- The surface on which a short conveyor belt slides with its parcel.
- Datum: the plane of the belt's underside, at the deck's middle; x across the belt, y along its run, z up.
- Belt: 364 wide, up to 1 m/s both ways. Guides 3 mm high hang from its underside, from x ±176 outward.
- Rollers: 57 across, axes at y ±190, tops at z 0. One is pushed in to y −179 when the belt is fitted.
- Crossbars: three, 40 wide and 20 high, with corners rounded to 1.5, at y 0 and ±129. Their height will be set to suit the bed. The outer two have nut slots at mid-height in their outer sides; M4 nuts slide to any x.
- Load: a 5 kg parcel, or 200 N from a hand between two bars.
- Paper dust; no lubricant.
- 400 a year.

The belt rubs here all day, so the face must stay smooth without paint or plating that wears through. Stainless 304 does that as bought.

The hand sets the thickness. Between bars the clear span is 89 mm; 200 N over a 100 mm hand gives 4,450 N mm on 24 mm³ at 1.2 mm, or 185 MPa. That is under the yield of about 210, and the sheet beside the hand helps.

The bed is 349 mm wide and ends 1.5 mm short of the belt's guides on each side.

Both ends fold down over the outer crossbars. The bends give the belt a rounded edge to run over, and the screws go in from the ends, so no head lies under the belt. The lips reach 18 mm down, which still leaves 2 mm to the roller when it is pushed in. Three 4.5 mm holes in each lip meet the nut slots.

Laser, deburring and two bends make it complete. The belt overhangs both side edges and rubs along them, so no burr may stand up there.

The model, in OpenSCAD:

```openscad
// Slider bed. Its origin is on the face that the belt slides on.

$fn = 96;

CLEAR_4 = 4.5;
ROLLER_Z = 180;
ROLLER_D = 57;
BAR_W = 40;
BAR_H = 20;
BAR_Y = 129;
BED_T = 1.2;
BED_R = 1.5;
BED_W = 349;
BED_LIP = 18;
BED_SCREW_X = [-130, 0, 130];
BED_TOP = ROLLER_Z + ROLLER_D / 2;
BAR_Z = BED_TOP - BED_T - BAR_H / 2;

lip = BAR_Y + BAR_W / 2 + BED_T / 2;
eps = 0.01;

// A block from bottom to top, y to each side, with its top corners rounded to r.
module rounded_top(y, bottom, top, r) {
    hull() {
        for (s = [-1, 1])
            translate([s * (y - r), top - r])
                circle(r);
        translate([-y, bottom])
            square([2 * y, 1]);
    }
}

// The section of the folded sheet, of thickness BED_T with inside radius BED_R.
module folded() {
    difference() {
        rounded_top(lip + BED_T / 2, -BED_LIP, 0, BED_R + BED_T);
        rounded_top(lip - BED_T / 2, -BED_LIP - eps, -BED_T, BED_R);
    }
}

difference() {
    rotate([90, 0, 90])
        linear_extrude(BED_W, center = true)
            folded();
    for (x = BED_SCREW_X)
        translate([x, 0, BAR_Z - BED_TOP])
            rotate([90, 0, 0])
                cylinder(d = CLEAR_4, h = 3 * lip, center = true);
}
```
